The operator's panel on a stone saw is a welded box of 2 mm sheet, 570 wide and 380 high outside, open at the front. A removable face plate carries the buttons and a display. This part closes the gap between the two: it is fixed to the box's front edges, and the face is screwed to it.

From the middle of the panel: the face measures 535 x 325 and has four M5 screws at ±259 across and ±154 up. A foam strip 5 wide is stuck to its rear, 510 x 300 over the outside, and must land on metal all the way round, inside the screws. Everything that reaches back from the face lies within ±241 by ±139, and it all comes out with the face for service.

Spray hits the panel daily. The screws are undone often. We need 60 a year.

The seal rules here. The foam strip needs a flat, unbroken land, so the frame is cut in one piece rather than joined from four strips. It is laser-cut from 5 mm S235, painted with the box.

The outside is 570 x 380, flush with the box. The window is 500 x 290 with 8 mm corner radii, which puts its edge just at the inside of the foam strip. The whole strip bears on metal, and the opening still clears the fittings by 9 at each side and 6 at top and bottom.

The four M5 threads lie outside the strip by 1.5, so no screw pierces it. They open into the box, so the screws should be greased against creeping water. Five millimetres gives each thread six turns, enough for frequent use without weld nuts. It also keeps the borders, 35 wide at the sides and 45 above and below, flat while the thin box is welded on behind.

CAD program (CadQuery, mm):

```python
"""Panel frame."""

import cadquery as cq


def grid(xs, ys):
    return [(x, y) for x in xs for y in ys]


def both(a):
    return (-a, a)


PANEL = (570, 380, 120)
PANEL_FRAME_T = 5
PANEL_WINDOW = (500, 290)
PANEL_SCREWS = grid(both(259), both(154))
LEFT = cq.Plane((0, 0, 0), (0, -1, 0), (-1, 0, 0))


window = (
    cq.Workplane(LEFT)
    .rect(*PANEL_WINDOW)
    .extrude(-PANEL_FRAME_T)
    .edges("|X")
    .fillet(8)
)

screws = (
    cq.Workplane(LEFT)
    .pushPoints(PANEL_SCREWS)
    .circle(5 / 2)  # M5
    .extrude(-PANEL_FRAME_T)
)

frame = (
    cq.Workplane(LEFT)
    .rect(*PANEL[:2])
    .extrude(-PANEL_FRAME_T)
    .edges("|X")
    .fillet(2)
    .cut(window)
    .cut(screws)
)

result = frame
```
